Where a boom plugs into a drone's left wing, the leads need a hollow in the wing's poured foam. The datum is the point where the feeder conduit's axis would meet the inboard face of a metal rib. The conduit, 24 mm across, ends 64 mm inboard of it. A connector of 42 x 11 mm, long side fore and aft, sits 14.6 mm inboard in rubber, 2 mm thick or more; it is put in from below with its 9 mm leads beside it, and its top is 3.5 mm above the axis. The lower skin's inside is about 23 mm below the axis, the upper one's 24 mm above. A 6 mm tube goes on outboard, 6 mm above the axis, through a window in the rib. This is 24 mm high, centred on the axis, and reaches from 48 mm ahead of it to 18 mm behind it. Liquid foam must stay out. One per aircraft, 60 a year.

The hollow changes from round to oblong and turns downward, and it stays in the foam for good. A sintered nylon box suits that, as no core has to be drawn out. It carries little, so its wall is 0.8 mm.

A round throat laps the conduit by 10 mm and widens into a funnel. This opens into a well of 46 x 21 mm. The connector takes 11 mm of its width, which leaves 10 mm for the leads to pass on the way in; the rubber then fills the gap. The well is closed 11 mm above the axis and open at the bottom, where it is trimmed to the lower skin's curve for bonding.

Its outboard wall lies 0.1 mm from the rib, for glue. A short spout with a 6.2 mm bore reaches into the rib and takes the thin tube, so foam can't creep in there.

The part in build123d (millimetres):

```python
"""Left pylon box. The origin is the aircraft's: x points aft, y to the right wing and z up.
The brief's datum lies at (62, -704, 437.5). The bracket is the brief's metal rib."""

import math
from functools import cache
from build123d import *

WING_Z = 431
ROOT_Y, TIP_Y = 220, 1806       # where the wing panel meets the pod and the tip
ROOT_NOSE, ROOT_CHORD = -177, 460
TIP_NOSE, TIP_CHORD = 43, 284
THICK, CAMBER = 0.13, 0.018     # aerofoil
BOOM_Y, BOOM_Z = 710, 397
STAB_NOSE, STAB_CHORD, STAB_THICK = 1229, 258, 0.12
SKIN = {"wing": 0.85, "stab": 1.0, "boom": 1.0, "fin": 1.05}
BOND, FILL = 0.1, 0.19          # glue lines: between cut faces, in pod and wing; under the skins of booms and tail
TAPED = 0.02
TUBE_Z = WING_Z + 6.5
SLEEVE_END = 767
BOX_WALL = 0.8
CONDUIT_X, CONDUIT_Y, CONDUIT, CONDUIT_LAP = 62, (300, 640), (24, 23), 10       # the feeders' tube: its ends, outside and bore, and its length in each box
AILERON_TUBE = (6, 4)
LEAD_UP = 6
FLOAT = 2
BRACKET = 12
SPINE = (30, 1.5)
SPINE_SIDE = SPINE[0] / 2 + BOND
PYLON_PLUG = (42, 11)
PYLON_Y = BOOM_Y - SPINE_SIDE - PYLON_PLUG[1] / 2
X = Vector(1, 0, 0)
Y = Vector(0, 1, 0)


def foil(u, chord, up, thick=THICK, camber=CAMBER):
    """Height of an aerofoil's upper (1) or lower (-1) surface from its chord, at share u of the chord."""
    half = 5 * thick * (0.2969 * math.sqrt(u) - 0.126 * u - 0.3516 * u ** 2 + 0.2843 * u ** 3 - 0.1036 * u ** 4) * (1 - u * u / 4)
    return up * (half * chord + 0.6 * u) + 4 * camber * u * (1 - u) * chord


def foil_points(chord, up, wall=0, last=1, *shape):
    """Points along one surface from the nose, a wall's thickness inside it."""
    out = []
    for u in (last * (k / 16) ** 2 for k in range(17)):
        a, b = max(u - 1e-9, 0), min(u + 1e-9, 1)
        lean = math.atan2(foil(b, chord, up, *shape) - foil(a, chord, up, *shape), (b - a) * chord)
        out.append((u * chord + up * wall * math.sin(lean), foil(u, chord, up, *shape) - up * wall * math.cos(lean)))
    return out


def station(panel, y):
    """Leading edge, height, chord and aerofoil of the wing or stabiliser at y."""
    if panel == "stab":
        return STAB_NOSE, BOOM_Z, STAB_CHORD, (STAB_THICK, 0)
    share = (y - ROOT_Y) / (TIP_Y - ROOT_Y)
    return ROOT_NOSE + (TIP_NOSE - ROOT_NOSE) * share, WING_Z, ROOT_CHORD + (TIP_CHORD - ROOT_CHORD) * share, (THICK, CAMBER)


def foil_line(panel, y, up, wall=0, end=None):
    nose, z, chord, shape = station(panel, y)
    return [(nose + a, z + b) for a, b in foil_points(chord, up, wall, (end - nose) / chord if end else 1, *shape)]


def rod(d, a, b):
    a, b = Vector(a), Vector(b)
    return Solid.make_cylinder(d / 2, (b - a).length, Plane(a, z_dir=b - a))


def facing(origin, z_dir, x_dir=None):
    return Location(Plane(origin, x_dir=x_dir, z_dir=z_dir))


def window(x, y, radius):
    """A rectangle between limits, with round corners."""
    (x0, x1), (y0, y1) = sorted(x), sorted(y)
    face = Face(Wire.make_polygon([(x0, y0), (x1, y0), (x1, y1), (x0, y1)]))
    return face.fillet_2d(radius, face.vertices()) if radius else face


def drawn(face, place, depth):
    """A face in x and y, set on a plane and drawn out along its normal."""
    return Solid.extrude(face, (0, 0, depth)).moved(Location(place))


def mirrored(piece):
    with BuildPart() as part:
        add(piece)
        mirror(about=Plane.XZ, mode=Mode.REPLACE)
    return part.part


def trunk(rows, more):
    """A duct along z through rows (x, half length, half width, corner, z), grown by more."""
    return Solid.make_loft([window((x - a - more, x + a + more), (-b - more, b + more), r + more).outer_wire().moved(Pos(0, 0, z)) for x, a, b, r, z in rows], True)


def foil_face(panel, y, end, start=None):
    """The room inside a panel at y, less the glue line, back to x = end. It begins so far behind the nose, or behind its tape."""
    upper, lower = (foil_line(panel, y, up, SKIN[panel] + (BOND if panel == "wing" else FILL), end + 3) for up in (1, -1))
    nose, _, chord, _ = station(panel, y)
    points = upper[::-1] + lower[1:]
    face = Face(Wire([Edge.make_spline(points, parameters=list(range(len(points)))), Edge.make_line(points[-1], points[0])]))
    return (face & window((nose + (start or TAPED * chord + 1), end), (300, 500), 0)).faces()[0]


WELL_Y = PYLON_Y - PYLON_PLUG[1] / 2 - FLOAT, BOOM_Y - BRACKET / 2 - BOND - BOX_WALL


def well(more=0):
    """In plan, the way into the pylon box from below. The socket passes it with its leads beside it."""
    half = PYLON_PLUG[0] / 2 + FLOAT + more
    return window((CONDUIT_X - half, CONDUIT_X + half), (WELL_Y[0] - more, WELL_Y[1] + more), 3 + more)


def core_body(panel, span, share):
    """The room in a panel behind the nose's tape, back to a share of the chord."""
    def section(y):
        nose, _, chord, _ = station(panel, y)
        return foil_face(panel, y, nose + share * chord).outer_wire().moved(Location(Plane.XZ.offset(-y)))
    return Solid.make_loft([section(y) for y in span], True)


def throat(x, *places):
    """The rows of a box where the feeders' conduit plugs into it."""
    return [(x, CONDUIT[0] / 2 + BOND, CONDUIT[0] / 2 + BOND, CONDUIT[0] / 2, z) for z in places]


def pylon_room(more):
    """A funnel from the conduit to the well over the boom's plug, grown by more."""
    rows = throat(0, CONDUIT_Y[1] - CONDUIT_LAP, CONDUIT_Y[1]) + [(0, PYLON_PLUG[0] / 2 - 2, 9, 4, y) for y in (WELL_Y[0] - 4, WELL_Y[0] + 4)]
    return [trunk(rows, more).moved(facing((CONDUIT_X, 0, TUBE_Z), Y, X)), drawn(well(more), Pos(0, 0, BOOM_Z), TUBE_Z + 11 + more - BOOM_Z)]


def pylon_spout(d):
    """Takes the aileron's conduit, in the bracket's window."""
    return rod(d, (CONDUIT_X, WELL_Y[1] + BOX_WALL / 2, TUBE_Z + LEAD_UP), (CONDUIT_X, BOOM_Y + 2, TUBE_Z + LEAD_UP))


@cache
def make_right_pylon_box():
    """Bonded to the lower skin and the bracket; it holds the boom's socket."""
    bore = pylon_spout(AILERON_TUBE[0] + 2 * BOND)
    with BuildPart() as box:
        add([*pylon_room(BOX_WALL), pylon_spout(AILERON_TUBE[0] + 2.4)])
        add([*pylon_room(0), bore, bore.moved(Pos(0, -BOX_WALL, 0))], mode=Mode.SUBTRACT)
        add(core_body("wing", (CONDUIT_Y[0], SLEEVE_END), 0.7), mode=Mode.INTERSECT)
    return box.part


@cache
def make_left_pylon_box():
    return mirrored(make_right_pylon_box())


result = make_left_pylon_box()
```
